- Keeps fingers away from driven film rollers; opened at every roll change.
- Datum: the hinge pins' axis and the underside of the carriage's base; x outward, y to the right, z up.
- Hinges: leaves 60 long at z = 54 and 517, lying on the outside of the door's left face at y = 4. M4 screws at x = 12, 18 above and below each middle. Swing 90 degrees.
- Base plate: its edge reaches x = 28, from y = 7 to 341. A cap's rim hangs at z = 555.
- Switch: its face is at x = 22. The magnetic actuator on the door is 8 thick, with M4 fixings at y = 227 and 301, z = 542.
- Film leaves on the right: stay outside x = 0 there.
- Load: knocks, and a 30 N magnet.
- 300 a year, in plain view.

The door has to be stiff, light on its hinges and smooth outside. A single 2 mm S235 sheet, laser cut and folded twice into a shallow U, gives all three without welding.

The front is 342 wide and 547 high. It ends 4 mm below the cap's rim, and its inner face lies at x = 32, 4 mm off the base's edge. The 8 mm actuator then stays 2 mm short of the switch. With the inner face at x = 30 it would just meet the switch, and nothing else would stop the door: every slam would land on a safety switch, and ISO 14119 allows that only if its maker intends it as a stop.

So a stop beside the switch takes the slam. It is asked of the designer of the roof from which the switch hangs: a metal block 20 wide, its middle at y = 324, reaching down to z = 534, with a rubber face 1.5 thick that ends at x = 32. Until it hangs there, the door swings on through the 2 mm and still slams on the switch, so don't fit the door without it. Even squeezed flat, the rubber leaves the actuator 0.5 mm clear. The sheet itself can still bow inward, so slam the first door hard with putty on the switch to see that the two don't touch; then test that the switch still reads the actuator and the magnet still holds the door across the gap. If it doesn't hold, the stop can carry a magnet as well, for the door is steel.

The left return is 33 deep and carries the hinges. Two millimetres is too thin for a good M4 thread, so four clinch nuts are pressed in. The right return, 28 deep, stiffens the free edge and ends at x = 6, outside the film's way.

The actuator sits on two flush studs pressed in from the front, so no screw heads show on the front and it can't be unscrewed from outside.

The bends have a 6 mm inside radius, which rounds the two upright corners for hands.

CAD program (FreeCAD, mm):

```python
"""Carriage door, drawn where it stands on the robot: the brief's datum lies at x = 356, y = -134, z = 28, and the axes point the same way."""

import math
import FreeCAD as App
import Part
from FreeCAD import Vector

THIN = 2
CLINCH = {3: (4.2, 4.2), 4: (5.4, 7.9), 5: (6.4, 8.7)}  # self-clinching standoffs and nuts for thin sheet: hole, body
UP = Vector(0, 0, 1)
FORE = Vector(-1, 0, 0)
RIGHT = Vector(0, 1, 0)
SIDES = (-1, 1)
DOOR_X = 390
SWITCH_GAP = 2  # a rubber-faced stop under the roof keeps the actuator this far off the switch
CARRIAGE_LEFT = -130
DOOR_RIGHT = 212
HINGE_X = 356
HINGE_ZS = (82, 545)
HINGE_HOLES = (12, 18)
DOOR_ZS = (32, 579)
CATCH, ACTUATOR, ACTUATOR_Z, ACTUATOR_EAR = (14, 58, 26), (8, 58, 16), 570, (37, 3)  # the door switch and its coded actuator: deep, long, high; an ear's reach and thickness
CATCH_AT = (DOOR_X - THIN - ACTUATOR[0] - SWITCH_GAP - CATCH[0] / 2, 130)
ACTUATOR_STUDS = [(CATCH_AT[1] + s * ACTUATOR_EAR[0], ACTUATOR_Z) for s in SIDES]


def skin(inset, radius):
    """One side of the folded sheet, inset from the door's outside, with its bends rounded."""
    x, left, right = DOOR_X - inset, CARRIAGE_LEFT + inset, DOOR_RIGHT - inset
    z = DOOR_ZS[0]
    c = radius * (1 - math.sqrt(0.5))
    a, b = Vector(HINGE_X + 1, left, z), Vector(x - radius, left, z)
    d, e = Vector(x, left + radius, z), Vector(x, right - radius, z)
    f, g = Vector(x - radius, right, z), Vector(DOOR_X - 28, right, z)
    curves = [
        Part.LineSegment(a, b),
        Part.Arc(b, Vector(x - c, left + c, z), d),
        Part.LineSegment(d, e),
        Part.Arc(e, Vector(x - c, right - c, z), f),
        Part.LineSegment(f, g),
    ]
    return a, g, [curve.toShape() for curve in curves]


def holes(d, depth, way, *points):
    return [Part.makeCylinder(d / 2, depth, Vector(*p), way) for p in points]


outer_start, outer_end, outer = skin(0, 6 + THIN)
inner_start, inner_end, inner = skin(THIN, 6)
right_end = Part.LineSegment(outer_end, inner_end).toShape()
left_end = Part.LineSegment(inner_start, outer_start).toShape()
section = Part.Face(Part.Wire(outer + [right_end] + inner[::-1] + [left_end]))

door = section.extrude(UP * (DOOR_ZS[1] - DOOR_ZS[0]))
cuts = holes(CLINCH[4][0], THIN, RIGHT, *[(HINGE_X + HINGE_HOLES[0], CARRIAGE_LEFT, z + s * HINGE_HOLES[1]) for z in HINGE_ZS for s in SIDES])
cuts += holes(4, THIN, FORE, *[(DOOR_X, y, z) for y, z in ACTUATOR_STUDS])  # for flush studs
door = door.cut(cuts)

result = door
Part.show(result)
```
